Behind a small hatch on a robot's connector panel sits a battery board. The hatch is opened to change cells, and the robot is hosed down between hires. Design the seal between hatch and panel. All positions are from the centre of the opening.

- Panel: 5 mm steel, with an opening of 116 × 66 mm and 4 mm corners.
- Hatch: 5 mm steel, 144 × 94 mm with 8 mm corners.
- Six M4 screws pass through the joint at x = −64, 0 and 64, y = ±39. Their threads go right through the panel, and they are put in with threadlocker.
- The closed gap is 0.8 mm.
- It must keep out dust and water jets, stand traces of oil, and survive repeated opening.
- Yearly need: 300.

Two stiff 5 mm plates with screws no more than 78 mm apart can squeeze solid rubber evenly, so foam isn't needed here. NBR stands the oil. A 1 mm sheet closed to 0.8 mm is squeezed by a fifth.

The ring is 143 × 93 mm outside, half a millimetre inside the hatch's edge all round, so that it doesn't show or catch. Its window matches the panel's opening, which leaves a land 13.5 mm wide. The six 4.5 mm holes pass the screws and hold the ring in place while the hatch goes on. At least 3.7 mm of rubber remains between each hole and the window. The ring can't stop water that runs down a screw and along its thread. The threadlocker does that, so it is renewed each time the hatch is closed.

A steel-rule die cuts outline, window and holes in one stroke.

The model, in CadQuery:

```python
"""Battery gasket, drawn as cut, in the place where it sits on the robot's base.

The centre of the opening is at x = 0, y = 138, and the panel's outer face at z = 255.8; y points up and z out of the panel.
"""

import cadquery as cq

GASKET, GASKET_GAP = 1, 0.8  # as cut, and squeezed
BOX_BACK = 250
PANEL_INSIDE, PANEL_THICK = BOX_BACK + GASKET_GAP, 5
PANEL_FACE = PANEL_INSIDE + PANEL_THICK
BOARD_AT = (0, 138)
BATTERY_HATCH, BATTERY_WINDOW = (144, 94, 8), (116, 66, 4)  # the board comes out with its own hatch, still plugged in
BATTERY_SCREWS = [(u, v) for v in (39, -39) for u in (-64, 0, 64)]
CLEAR = 4.5  # M4


def pad(width, height, r, start, thick):
    """Extrudes a rounded rectangle about the centre of the opening."""
    return (
        cq.Workplane("XY", origin=(*BOARD_AT, start))
        .rect(width, height)
        .extrude(thick)
        .edges("|Z")
        .fillet(r)
    )


width, height, r = BATTERY_HATCH
inset = 0.5
start = PANEL_FACE - (GASKET - GASKET_GAP) / 2

window = pad(*BATTERY_WINDOW, start, GASKET)

result = (
    pad(width - 2 * inset, height - 2 * inset, r - inset, start, GASKET)
    .cut(window)
    .faces(">Z")
    .workplane(origin=(*BOARD_AT, 0))
    .pushPoints(BATTERY_SCREWS)
    .hole(CLEAR)
)
```
